Each of seven joints in a robot arm has a motor housing that is open at the back. This cover closes it and holds the joint's circuit board.
- Datum: the housing's end face and the motor's axis.
- Housing: 67 mm square. Its room is 54 mm (x) by 59 mm (y) between corner posts, whose inner faces lie at x and y ±21.7, with edges rounded to 3.8 mm.
- M3 threads, 5 mm deep, in the posts at (±25.5, ±25.5).
- Two slots in the end face, x ±(27 to 29.1), 30.2 mm long, 2.2 mm deep, to locate the cover.
- Board: 50 mm (x) by 57 mm (y), 1.6 mm thick, its corners cut back to ±20.7 to pass the posts. Its back lies 2.4 mm outside the end face, on two M3 × 8 screws at (0, ±16.5), put in from outside, with nuts 2.4 mm high on the board. Leave 2 mm behind it for solder tails.
- No load but the pull of the leads.
- Seventy a year.

Seventy a year does not repay a mould, so the cap is printed in PETG, lying on its outer face.

The board fixes the depth. Its back lies 2.4 mm outside the housing; behind it come 2.2 mm for solder tails and a 2.4 mm floor, which makes 7 mm in all. Two Ø7 bosses hold the board at that height. The screw heads sit 0.6 mm deep in the outer face, on 4 mm of plastic.

The hollow follows the housing's room, so the corners stay solid where the cap screws clamp. Their heads sit 3.6 mm deep with 3.4 mm beneath, and an M3 × 8 screw then enters its thread by 4.6 mm. Two tongues, 30 mm long and 2 mm high, locate the cap before any screw is in. A 3.5 mm bevel runs round the outer edge.

CAD program (build123d, mm):

```python
"""Cap. z = 0 is its outer face and +z points into the housing, whose end face lies at z = 7; the motor's axis is x = y = 0."""

import math
from build123d import *

M3_CLEAR = 3.4
M3_HEAD = 6.2
WIDTH = 67
CAP_T, CAP_BEVEL, CAP_CORNER, CAP_SCREW, CAP_SEAT = 7, 3.5, 5, 25.5, 3.6
ROOM_X, ROOM_Y, POST = 27, 29.5, 21.7
CAP_FLOOR, TONGUE = 2.4, (2, 30, 2)
BOARD_SCREW = 16.5
BOARD_BACK = 4.6
BOARD_SEAT = 4
UP = (Align.CENTER, Align.CENTER, Align.MIN)
CUT = Mode.SUBTRACT


def prism(outline, start, end, plane=Plane.XY, mode=Mode.ADD, taper=0):
    way = plane.z_dir * math.copysign(1, end - start)
    extrude(plane.offset(start) * outline, amount=abs(end - start), dir=way, taper=taper, mode=mode)


def rounds(d, start, end, spots=((0, 0),), plane=Plane.XY, mode=Mode.ADD):
    with Locations(*[plane.offset(min(start, end)).location * Pos(*spot) for spot in spots]):
        Cylinder(d / 2, abs(end - start), align=UP, mode=mode)


def holes(d, start, end, spots=((0, 0),), plane=Plane.XY):
    rounds(d, start, end, spots, plane, CUT)


def block(xs, ys, zs, mode=Mode.ADD):
    with Locations((sum(xs) / 2, sum(ys) / 2, sum(zs) / 2)):
        Box(abs(xs[1] - xs[0]), abs(ys[1] - ys[0]), abs(zs[1] - zs[0]), mode=mode)


def corners(x, y):
    return [(x, y), (-x, y), (-x, -y), (x, -y)]


def bevelled_square(side, bevel, radius=0):
    with BuildSketch() as outline:
        Rectangle(side, side)
        chamfer(outline.vertices(), bevel)
        if radius:
            fillet(outline.vertices(), radius)
    return outline.sketch


CAP_SCREWS = corners(CAP_SCREW, CAP_SCREW)
BOARD_SCREWS = [(0, BOARD_SCREW), (0, -BOARD_SCREW)]


def room():
    """The motor's room, between four corner posts."""
    with BuildSketch() as outline:
        Rectangle(2 * ROOM_X, 2 * ROOM_Y)
        with Locations(*corners(POST + 10, POST + 10)):
            RectangleRounded(20, 20, CAP_SCREW - POST, mode=CUT)
    return outline.sketch


with BuildPart() as cap:
    prism(bevelled_square(WIDTH, CAP_CORNER, 7), 0, CAP_T)
    chamfer(cap.edges().group_by(Axis.Z)[0], CAP_BEVEL)
    fillet(cap.edges().filter_by_position(Axis.Z, CAP_BEVEL - 0.01, CAP_BEVEL + 0.01), 5)
    for side in (1, -1):
        block((side * ROOM_X, side * (ROOM_X + TONGUE[0])), (-TONGUE[1] / 2, TONGUE[1] / 2), (CAP_T, CAP_T + TONGUE[2]))
    chamfer(cap.edges().group_by(Axis.Z)[-1], 0.4)
    prism(room(), CAP_FLOOR, CAP_T, mode=CUT)
    rounds(7, CAP_FLOOR, BOARD_BACK, BOARD_SCREWS)
    holes(M3_CLEAR, 0, CAP_T, CAP_SCREWS + BOARD_SCREWS)
    holes(M3_HEAD, 0, CAP_SEAT, CAP_SCREWS)
    holes(M3_HEAD, 0, BOARD_BACK - BOARD_SEAT, BOARD_SCREWS)

result = cap.part
```
